This shell closes the top of a survey boat's float, in sun and salt water. It is bonded to a lower shell whose edge lies in one plane, 104 mm above the keel, 137 mm wide at most and 1,127 mm long; plates on the feet overhang it, their undersides 120.5 mm above the keel. Two foot anchors come up through it, 294 mm ahead of and behind a datum 486.5 mm aft of the lower shell's stem, each with a boss 38 mm across that is drawn out fore and aft to 14 mm round ends centred 23 mm away, and a 21 mm vent boss follows 46 mm behind the rear one. The anchors' pads are bonded to its underside and take the legs' loads. Yearly need: 60.

The joint has to shed water, so this shell goes outside the lower one. Its skirt runs 8 mm below the seam and leaves 0.2 mm for adhesive at the seam, a little more below it. That makes the float 140 mm wide at the seam.

It is vacuum-formed in ASA with a 1.3 mm wall. A low crown, 16 mm above the seam amidships, stays 0.5 mm under the plates, drains it and stiffens it against a hand pressing down. The skirt flares by 3°, and the ends lean as much, for release from a male tool.

The openings are routed after forming, because the anchors need accurate places. Each follows its boss with 0.3 mm all round, to be filled with adhesive: 38.6 mm across the middle and 60.6 mm long. The vent's opening is 21.6 mm. The skin is not asked to carry a foot at the edge of its hole; the pad below spreads that load.

The part in FreeCAD (millimetres):

```python
"""Float deck."""

import math
import FreeCAD as App
import Part
from FreeCAD import Vector

SIDES = (1, -1)  # port, starboard
DECK_Z = 120
SEAM_Z = 104
FLOAT_ROWS = [  # y, half beam, keel, crown
    (-488, 6, 94, 108), (-483, 15, 72, 110), (-470, 26, 50, 113), (-440, 42, 26, 116), (-390, 55, 10, 119),
    (-320, 65, 2, 120), (-200, 70, 0, 120), (-40, 70, 0, 120), (120, 66, 0, 120), (300, 54, 4, 120),
    (460, 38, 14, 117), (600, 22, 28, 114), (630, 17, 32, 112), (642, 9, 38, 110)]
DECK_SECTION = [(1, 0), (0.97, 0.45), (0.88, 0.76), (0.7, 0.91), (0.38, 0.98), (0, 1)]  # shares of half beam and depth
FLOAT_WALL = 1.3
FLOAT_DRAFT = 3
FLOAT_LAP, FLOAT_BOND, FLOAT_JOINT = 8, 0.2, 0.3  # the deck's skirt is bonded over the hull's edge with methacrylate; bond line, filled joints
HULL_OUTSIDE = FLOAT_WALL + FLOAT_BOND
FOOT_Y, FOOT_Z = 294, DECK_Z + 0.5
FOOT_SCREW_Y = 23
ANCHOR_BOSS = 38
ANCHOR_END = 14
VENT_Y = 46
VENT_BOSS = 21


def faired(rows, count):
    """Rows at even steps, on curves that pass through the given ones and never overshoot them."""
    steps = [math.hypot(b[0] - a[0], 3 * max(abs(v - u) for u, v in zip(a[1:], b[1:]))) for a, b in zip(rows, rows[1:])]
    rates = [[(v - u) / h for u, v in zip(a, b)] for a, b, h in zip(rows, rows[1:], steps)]
    slopes = [rates[0], *([2 * p * q / (p + q) if p * q > 0 else 0 for p, q in zip(a, b)] for a, b in zip(rates, rates[1:])), rates[-1]]
    out = []
    for i in range(count):
        s, k = i * sum(steps) / (count - 1), 0
        while k < len(steps) - 1 and s > steps[k]:
            s, k = s - steps[k], k + 1
        t, h = s / steps[k], steps[k]
        out.append([(1 + 2 * t) * (1 - t) ** 2 * a + t * (1 - t) ** 2 * h * p + t * t * (3 - 2 * t) * b + t * t * (t - 1) * h * q
                    for a, b, p, q in zip(rows[k], rows[k + 1], slopes[k], slopes[k + 1])])
    return out


def float_rows(inset):
    """The faired rows of a surface so far inside the float's own."""
    rows, out = faired([(y, half, keel - HULL_OUTSIDE, crown) for y, half, keel, crown in FLOAT_ROWS], 40), []
    for k, (y, *sizes) in enumerate(rows):
        a, b = rows[max(k - 1, 0)], rows[min(k + 1, len(rows) - 1)]
        along = inset * ((k == 0) - (k == len(rows) - 1))
        slopes = [(q - p) / (b[0] - a[0]) for p, q in zip(a[1:], b[1:])]
        out.append((y + along, *(v + slope * along + way * inset * math.hypot(1, slope) for v, slope, way in zip(sizes, slopes, (-1, 1, -1)))))
    return [out[0], *(row for row in out[1:] if row[0] > out[0][0] + 0.5)]  # a deep surface starts aft of the stem's first rows


def spline(points, start, end):
    """A cubic spline through the points at parameters 0, 1, 2..., with the given derivatives at its ends."""
    last = len(points) - 1
    slopes = [start] + [Vector() for _ in points[1:-1]] + [end]
    for _ in range(40):  # relax to continuous curvature
        for k in range(1, last):
            slopes[k] = ((points[k + 1] - points[k - 1]) * 3 - slopes[k - 1] - slopes[k + 1]) * 0.25
    third = 1 / 3
    poles = [points[0], points[0] + start * third]
    for k in range(1, last):
        poles.append((points[k] + slopes[k] * third) * 2 - (points[k + 1] - slopes[k + 1] * third))
    poles += [points[-1] - end * third, points[-1]]
    curve = Part.BSplineCurve()
    curve.buildFromPolesMultsKnots(poles, [4] + [1] * (last - 1) + [4], [float(k) for k in range(last + 1)], False, 3)
    return curve.toShape()


def float_body(inset=0, past=0):
    """The float above its seam, or a surface so far inside it; past: how far it runs on beyond the seam."""
    bow, stern, over = FLOAT_ROWS[0][0], FLOAT_ROWS[-1][0], past + 2
    flare = over * math.tan(math.radians(FLOAT_DRAFT))
    sections = []
    for y, half, keel, crown in float_rows(inset):
        rake = math.radians(FLOAT_DRAFT * (2 * y - bow - stern) / (stern - bow))  # the sections lean, so that stem and transom have draft
        seam = Vector(0, y, SEAM_Z)
        up = Vector(0, -math.sin(rake), math.cos(rake))
        port = [seam + Vector(half * u, 0, 0) + up * ((crown - SEAM_Z) * v) for u, v in DECK_SECTION]
        points = port + [Vector(-p.x, p.y, p.z) for p in port[-2::-1]]
        step = port[1] - port[0]
        start, end = [Vector(step.x / 2, way * step.y, way * step.z) for way in SIDES]
        low = seam - up * over
        corners = [points[-1], low - Vector(half + flare, 0, 0), low + Vector(half + flare, 0, 0), points[0]]
        sections.append(Part.Wire([spline(points, start, end)] + [Part.makeLine(a, b) for a, b in zip(corners, corners[1:])]))
    body = Part.makeLoft(sections, True, False, False, 8)
    return body.common(Part.makeBox(400, 1600, 200, Vector(-200, -800, SEAM_Z - past)))


def lozenge(middle, end):
    """The outline of an anchor's opening: a round middle, drawn out fore and aft to two round ends."""
    lean = math.asin((middle - end) / 2 / FOOT_SCREW_Y)
    a = (middle / 2 * math.cos(lean), middle / 2 * math.sin(lean))
    b = (end / 2 * math.cos(lean), FOOT_SCREW_Y + end / 2 * math.sin(lean))
    edges = []
    for s in SIDES:
        edges += [
            Part.Arc(Vector(s * a[0], -s * a[1], 0), Vector(s * middle / 2, 0, 0), Vector(s * a[0], s * a[1], 0)).toShape(),
            Part.makeLine(Vector(s * a[0], s * a[1], 0), Vector(s * b[0], s * b[1], 0)),
            Part.Arc(Vector(s * b[0], s * b[1], 0), Vector(0, s * (FOOT_SCREW_Y + end / 2), 0), Vector(-s * b[0], s * b[1], 0)).toShape(),
            Part.makeLine(Vector(-s * b[0], s * b[1], 0), Vector(-s * a[0], s * a[1], 0))]
    return Part.Face(Part.Wire(edges))


def deck_openings():
    anchor = lozenge(ANCHOR_BOSS + 2 * FLOAT_JOINT, ANCHOR_END + 2 * FLOAT_JOINT).extrude(Vector(0, 0, FOOT_Z))
    openings = [anchor.translated(Vector(0, y, 0)) for y in (FOOT_Y, -FOOT_Y)]
    openings.append(Part.makeCylinder(VENT_BOSS / 2 + FLOAT_JOINT, FOOT_Z, Vector(0, FOOT_Y + VENT_Y, 0)))
    return openings


deck = float_body(0, FLOAT_LAP)
deck = deck.cut(float_body(FLOAT_WALL, FLOAT_LAP + 1))
for opening in deck_openings():
    deck = deck.cut(opening)

result = deck
Part.show(result)
```
